Needed: a tub that keeps about 15 g of grease round a helicopter's gear pair and keeps spray out. Datum: the deck's top face on the mast's axis, y forward, z up.

1. Gear: tip radius 69, z 21.5 to 31.5. Pinion: at y = -81, tip radius 15, z 20.5 to 32.5. Both are fitted from above.
2. Their hubs, 26 and 22 across, turn down through the floor. The gear hub's flange starts at z = 19.
3. A cross bolt on the gear hub sweeps a radius of 22, up to z = 13.3.
4. The deck has M3 threads at (0, 32) and (±28, -42).
5. A lid seats at z = 34.5, with 2.9 mm tapping screws at (±64, ±37) and (0, -101).
6. Side plates at x = ±40 to ±42.5 are open only for y within ±61.

100 a year; no tooling budget.

A thin tub with legs, collars and lugs would need a costly mould, and 100 a year don't repay one. It is sintered in PA12.

The walls follow both gears 1.5 mm outside their tips and are 1.5 thick. That makes the large lobe 72 in radius. Where it passes the side plates it reaches y = ±59.9, so about 1 mm stays free.

The floor stands at z = 15 on three hollow legs, which clears the sweeping bolt. M3 screws go down through the legs into the deck.

Rubbing seals would cost power and wear the hubs. Collars with 0.3 of gap run up beside them to z = 18.3 instead, and stand 1.8 above the floor as a dam for the grease. The gear hub's flange clears them by 0.7.

Five lugs outside the wall have 2.3 mm pilot holes, so the lid's screws never open into the grease.

CAD program (build123d, mm):

```python
"""Gear case. Stands on three legs on the lower deck, and holds the gears' grease."""

from build123d import *

SIDES = (1, -1)  # right, left
ON_FLOOR = (Align.CENTER, Align.CENTER, Align.MIN)
CLEAR = {3: 3.4, 4: 4.5, 5: 5.5, 6: 6.6}
TAPPING_PILOT = 2.3
MODULE = 1.5
GEAR_TEETH = 90
PINION_TEETH = 18
COUNTER_Y = -MODULE * (GEAR_TEETH + PINION_TEETH) / 2
HUB_D = 26
PINION_HUB = 22
CASE_FLOOR = 15
CASE_RIM = 34.5
CASE_WALL = 1.5
CASE_ROOM = 1.5
CASE_GAP = 0.3
CASE_LEGS, CASE_LUGS = [(0, 32), (28, -42), (-28, -42)], [*((a * 64, b * 37) for a in SIDES for b in SIDES), (0, COUNTER_Y - 20)]


def outline(points, plane=Plane.XY, radius=0):
    """A closed outline on a plane, with its corners rounded."""
    twice_area = sum(a[0] * b[1] - a[1] * b[0] for a, b in zip(points, [*points[1:], points[0]]))
    with BuildSketch(plane) as sketch:
        Polygon(*(points if twice_area > 0 else points[::-1]), align=None)
        if radius:
            fillet(sketch.vertices(), radius)
    return sketch.sketch


def turned(points, mode=Mode.ADD):
    """Revolves a half section (radius, z) about z."""
    return revolve(outline(points, Plane.XZ), Axis.Z, mode=mode)


def sink(places, points):
    """Cuts a turned hollow (radius, z below the face) at each place."""
    with BuildPart() as tool:
        turned(points)
    with Locations(*places):
        add(tool.part, mode=Mode.SUBTRACT)


def bored(places, d, depth, edge=0):
    """Flat-bottomed or through holes, with a lead-in."""
    mouth = [(d / 2 + edge, 0), (d / 2, -edge)] if edge else [(d / 2, 0)]
    sink(places, [(0, 0), *mouth, (d / 2, -depth), (0, -depth)])


def case_plan(z, wall):
    """The gear case's outline round both gears; with a wall, it has the lugs for the lid's screws."""
    with BuildSketch(Plane.XY.offset(z)) as plan:
        for y, teeth in ((0, GEAR_TEETH), (COUNTER_Y, PINION_TEETH)):
            with Locations((0, y)):
                Circle(MODULE * (teeth / 2 + 1) + CASE_ROOM + wall)
        if wall:
            with Locations(*CASE_LUGS):
                Circle(3.3)
    return plan.sketch


def gap_seals(hubs, z0, z1):
    """Collars that run close round the hubs of gear and pinion, and keep the grease in."""
    for y, d in zip((0, COUNTER_Y), hubs):
        with Locations((0, y, z0)):
            Cylinder(d / 2 + CASE_GAP + CASE_WALL, z1 - z0, align=ON_FLOOR)
            Cylinder(d / 2 + CASE_GAP, z1 - z0, align=ON_FLOOR, mode=Mode.SUBTRACT)


with BuildPart() as tub:
    extrude(case_plan(CASE_FLOOR, CASE_WALL), amount=CASE_RIM - CASE_FLOOR)
    extrude(case_plan(CASE_FLOOR + CASE_WALL, 0), amount=CASE_RIM, mode=Mode.SUBTRACT)
    gap_seals((HUB_D, PINION_HUB), CASE_FLOOR, CASE_FLOOR + 3.3)
    with Locations(*CASE_LEGS):
        Cylinder(4.5, CASE_FLOOR, align=ON_FLOOR)
        Hole(CLEAR[3] / 2)
    bored([(x, y, CASE_RIM) for x, y in CASE_LUGS], TAPPING_PILOT, 10)

result = tub.part
```
